A folding drone arm is locked by a sleeve that the pilot turns with a gloved hand. Design that sleeve.

Measure x outward along the arm from the fold. Two half shells, one on the frame and one on the arm, together form a cone from x = 7 to 26. Its surface would have a radius of 14.6 mm at x = 30, and widens by 2.5° toward the hinge. The hinge eye sticks out beside it as far as x = 10. Behind the cone a closed hoop, 28.6 mm across, reaches to x = 28.5, and a groove, 25.2 mm across, to x = 32. Then the arm carries an M28 × 2 male thread, from x = 32 to 50.5, and a stop ring, 30 mm across, at x = 51.5.

Locked, the sleeve must grip both shells without play and carry 670 N across the arm. It must make up 0.3 mm of wear and tolerance on the cone's diameter. Unlocked, it must clear the shells' split, which ends at x = 27, and can't come off. It works in rain, salt and grit. We build 20,000 a year.

Its length follows from both ends of the travel. Locked, the sleeve runs from x = 13.5 to 50.5. The 3.5 mm left before the hinge eye take up 2 × 3.5 × tan 2.5° = 0.3 mm on the diameter. Run back by 13.5 mm, its mouth stands at x = 27, level with the end of the split. There an inner shoulder meets the stop ring with 2.5 turns of thread still engaged.

The load spreads over 12 mm of a 30 mm cone: 670/(30 × 12) = 1.9 MPa, which is low for glass-filled nylon. Nylon also doesn't corrode or seize on the aluminium shells. The sleeve is moulded at the thread's core size, and the three turns of M28 × 2 are tapped afterwards.

It is about 39 mm across, with twelve flutes for a gloved grip. The price of the fine movement is 6.75 turns to unlock.

CAD program (FreeCAD, mm):

```python
"""Lock sleeve; z is the brief's x. Screws toward the hinge until its taper grips both half shells together. Run back, it stops at a ring while still on its thread."""

import math
import FreeCAD as App
import Part
from FreeCAD import Vector

DRAFT = 1.0
EYE_TO = 10
CONE_AT = 30
CONE_R = 14.6
TAPER = 2.5
HOOP_TO = 28.5
KNUCKLE_END = 51.5
LOCK_THREAD = 28
LOCK_TRAVEL = 13.5
TAKE_UP = 3.5
LOCK_FROM = HOOP_TO + TAKE_UP  # thread and mouth of the sleeve keep this travel in hand, 0.3 of the taper's diameter
LOCK_TO = KNUCKLE_END - LOCK_TRAVEL
STOP_D = 30
SLEEVE_D, SLEEVE_FROM, SLEEVE_L, SLEEVE_FLUTES = 39, EYE_TO + TAKE_UP, 37, 12


def lean(depth, draft=DRAFT):
    return depth * math.tan(math.radians(draft))


def spun(profile):
    """A profile of (radius, height) revolved about the z axis."""
    points = [Vector(x, 0, z) for x, z in profile]
    face = Part.Face(Part.makePolygon(points + points[:1]))
    return face.revolve(Vector(0, 0, 0), Vector(0, 0, 1), 360)


def ring_of(shape, count, start=0):
    return [shape.rotated(Vector(0, 0, 0), Vector(0, 0, 1), start + k * 360 / count) for k in range(count)]


def cone_r(x):
    """Radius of the locking taper."""
    return CONE_R + lean(CONE_AT - x, TAPER)


end, step, r, room = SLEEVE_FROM + SLEEVE_L, LOCK_FROM, SLEEVE_D / 2, STOP_D / 2 + 0.3
bore = LOCK_THREAD / 2
sleeve = spun([(cone_r(SLEEVE_FROM) + 0.5, SLEEVE_FROM), (r + 0.2, SLEEVE_FROM), (r - 0.4, end - 2), (r - 2, end), (room + lean(end - LOCK_TO), end), (room, LOCK_TO),
               (bore, LOCK_TO), (bore, step), (cone_r(step), step), (cone_r(SLEEVE_FROM + 0.5), SLEEVE_FROM + 0.5)])

flute_from = SLEEVE_FROM + 5
flute_l = end + 1 - flute_from
flute = Part.makeCone(4 - lean(flute_l), 4, flute_l, Vector(r + 2.6, 0, flute_from))
sleeve = sleeve.cut(ring_of(flute, SLEEVE_FLUTES))

result = sleeve
Part.show(result)
```
